The tail of a robot vehicle's steel hull is open on top, so that the radio equipment can be reached. This part frames the opening and gives the lid's foam seal something flat to press on.

Measured along the slope of 6 degrees, from the tail plate's upper edge at y = 0:
- Hull walls: outer faces at x = ±200 mm, 1.9 mm thick. A cross wall closes the front at y = 335 mm. All joints must be watertight.
- Lid: drawn down by M6 screws at (±184, 45), (±184, 283) and (±62, 283). It must stop 8 mm above this part's underside.
- Seal: closed-cell foam, 8 mm thick when free, which wants 25 to 30% squeeze.
- An equipment shelf 330 mm wide is lifted out straight up. It reaches from y = 66 to 263 mm, and needs 3 mm free all round.

Rain, mud and washing down. 300 a year.

A flat ring does all of this, and the seal settles its thickness. The lid stops 8 mm above the underside, so 2.28 mm sheet leaves the foam 5.72 mm, a squeeze of 28%. Sheet of 3 mm would give 37%, and 1.5 mm only 19%.

I laser-cut it from S235. It is 408 mm wide, so it stands 4 mm past each hull wall and leaves a ledge for the weld; it does the same at the tail. The opening is 338 x 236 mm, from y = 32 to 268, which leaves the shelf 4 mm at each side and about 5 mm at the front. The bands beside it are 35 mm wide, room for the foam and the screws.

Six holes of 8.7 mm take pressed-in M6 standoffs 8 mm high, which stop the lid at the right height however hard the screws are driven. The ring is painted after welding, with the standoffs' threads masked.

CAD program (FreeCAD, mm):

```python
"""Rear rim."""

from math import cos, radians
import FreeCAD as App
import Part
from FreeCAD import Vector

SIDES = (1, -1)
SHEET = 2.28
STANDOFF = (8.7, 8)
HULL_X = 200
STEP_Y = -345
TAIL = (-678, 483)
WELD_LAND = 4
REAR_SLOPE = 6
REAR_RUN = (STEP_Y - TAIL[0]) / cos(radians(REAR_SLOPE))
REAR_OPENING, REAR_OPENING_Y = (338, 236), 150
REAR_EYES, REAR_SCREWS = [(s * 184, 45) for s in SIDES], [(x, 283) for x in (184, 62, -62, -184)]


def oblong(w, h, r, t, y):
    """A plate with rounded corners, centred on (0, y)."""
    box = Part.makeBox(w, h, t, Vector(-w / 2, y - h / 2, 0))
    return box.makeFillet(r, [e for e in box.Edges if e.BoundBox.ZLength > t / 2])


def holes(d, points, t):
    """Holes right through a plate."""
    return [Part.makeCylinder(d / 2, t + 2, Vector(x, y, -1)) for x, y in points]


t = SHEET
hole = STANDOFF[0]
front = REAR_RUN
inset = 0

x, back = HULL_X + WELD_LAND - inset, inset - WELD_LAND
rim = oblong(2 * x, front - inset - back, 3, t, (front - inset + back) / 2)
rim = rim.cut(oblong(REAR_OPENING[0] + 2 * inset, REAR_OPENING[1] + 2 * inset, 6, t, REAR_OPENING_Y))
rim = rim.cut(holes(hole, REAR_EYES + REAR_SCREWS, t))

result = rim
Part.show(result)
```
